The hollow beam of a CNC gantry needs its sawn ends closed. From the middle of the end face, 76.2 mm deep and 152.4 mm high, M8 threads lie at ±19.05 across and ±19.05 and ±57.15 up. Four plastic plugs sit in the front slots at those same heights; their heads, 12 mm wide, 5 mm deep from the front face and 6 mm thick, lie against the beam's end, and something has to stop their feet, also 12 mm wide but 4.7 to 8.7 mm behind the front face inside the slots, from sliding out. At one end a motor mount is clamped over the top 48 mm by two M8 screws into the upper threads, with a step that leaves 6 mm for this piece. Two go on each beam, 120 a year, in a dry workshop where sleeves and hands pass by.

Everything here is a flat outline with through holes, so the cover is laser cut from 6 mm 5052 sheet and tumbled to take off the burr. The 6 mm fills the step of the motor mount and brings the cover flush with the plugs' heads.

The outline is the beam's own, 76.2 × 152.4 mm with 2.5 mm corners, so no edge stands out to catch a sleeve. Eight 9 mm holes match the M8 threads, and the upper pair lets the motor mount's screws through. A solid metal plate, not a plastic cap, suits that end because the mount is clamped against it.

Four notches in the front edge, 12.4 mm wide and 5.2 mm deep, give the plug heads 0.2 mm of play. The metal behind each notch covers the plug's foot and keeps it in the slot.

CAD program (build123d, mm):

```python
"""End cover."""

from build123d import *

CLEAR = {3: 3.4, 4: 4.5, 5: 5.5, 6: 6.6, 8: 9}
SECTION_CORNER = 2.5
BEAM_PITCH = 38.1
BEAM_D, BEAM_H = 2 * BEAM_PITCH, 4 * BEAM_PITCH
LEG_H = 270
LEG_PLATE_T = 10
COVER_T = 6
PLUG_W = 12
PLUG_D = 5
PLUG_PLAY = 0.2
BEAM_Z = LEG_H + LEG_PLATE_T
BEAM_MID = BEAM_Z + BEAM_H / 2
SLOT_Z = [BEAM_Z + BEAM_PITCH * (k + 0.5) for k in range(4)]
CORES = [(i * BEAM_PITCH / 2, (k - 1.5) * BEAM_PITCH) for i in (-1, 1) for k in range(4)]

with BuildPart() as cover:
    with BuildSketch():
        RectangleRounded(BEAM_D, BEAM_H, SECTION_CORNER)
        with Locations(*CORES):
            Circle(CLEAR[8] / 2, mode=Mode.SUBTRACT)
        with Locations(*[(-BEAM_D / 2, z - BEAM_MID) for z in SLOT_Z]):
            Rectangle(2 * (PLUG_D + PLUG_PLAY), PLUG_W + 2 * PLUG_PLAY, mode=Mode.SUBTRACT)
    extrude(amount=COVER_T)

result = cover.part
```
